The elbow gears of a robot run in oil, but its hollow aluminium forearm has to stay dry. Something must close the forearm's root round a drive shaft that passes through the middle.

- Seat in the forearm: bore 160 H7, ending at a shoulder that leaves a 146 mm opening.
- A reducer's pilot enters the same bore and comes to 11 mm from the shoulder.
- The shaft carries a 35 mm hardened sleeve that turns at up to 1,700 rpm. It is sealed by a 35 × 47 × 7 lip seal, fitted from the oil side.
- The shaft is passed through after this part is in place.
- Slight oil pressure only; the joint warms with the gears.
- 300 a year, never removed in service.

Since the part is never removed, it can be a plain disc pressed in with sealant, without screws or an O-ring. It is 6061, and the forearm is an aluminium alloy too, so both grow alike and the 0.08 mm press on 160 mm stays when the joint is warm.

The disc is 10 mm thick. It rests on the shoulder and stays 1 mm short of the reducer's pilot.

The seal's seat is 47 mm across and 8 mm deep, open to the oil side. A 2 mm ledge with a 40 mm hole stops the seal and leaves 2.5 mm round the sleeve. Rim and seat are turned in one chucking, so the lip runs true to the forearm's bore. That matters at 1,700 rpm, where the lip rubs at about 3 m/s.

The model, in CadQuery:

```python
"""Seal plate."""

import cadquery as cq

ROOT_SEAT_D, SEAL_PLATE_X = 160, (177, 187)

SEAL_PLATE_R = (ROOT_SEAT_D + 0.08) / 2
SEAL_PLATE_OUTSIDE = [
    (SEAL_PLATE_R - 1, SEAL_PLATE_X[0]),
    (SEAL_PLATE_R, SEAL_PLATE_X[0] + 1),
    (SEAL_PLATE_R, SEAL_PLATE_X[1] - 1),
    (SEAL_PLATE_R - 1, SEAL_PLATE_X[1]),
]
SEAL_PLATE_INSIDE = [
    (24.3, SEAL_PLATE_X[0]),
    (23.5, SEAL_PLATE_X[0] + 0.8),
    (23.5, SEAL_PLATE_X[1] - 2),
    (20, SEAL_PLATE_X[1] - 2),
    (20, SEAL_PLATE_X[1]),
]


def make_seal_plate():
    """Pressed into the forearm's root with sealant: with its lip seal it keeps the elbow's oil out of the forearm. The bore's shoulder is at z = 187, and the oil side looks toward -z"""
    return (
        cq.Workplane("XZ")
        .polyline(SEAL_PLATE_OUTSIDE + SEAL_PLATE_INSIDE[::-1])
        .close()
        .revolve(360, (0, 0, 0), (0, 1, 0))
    )


result = make_seal_plate()
```
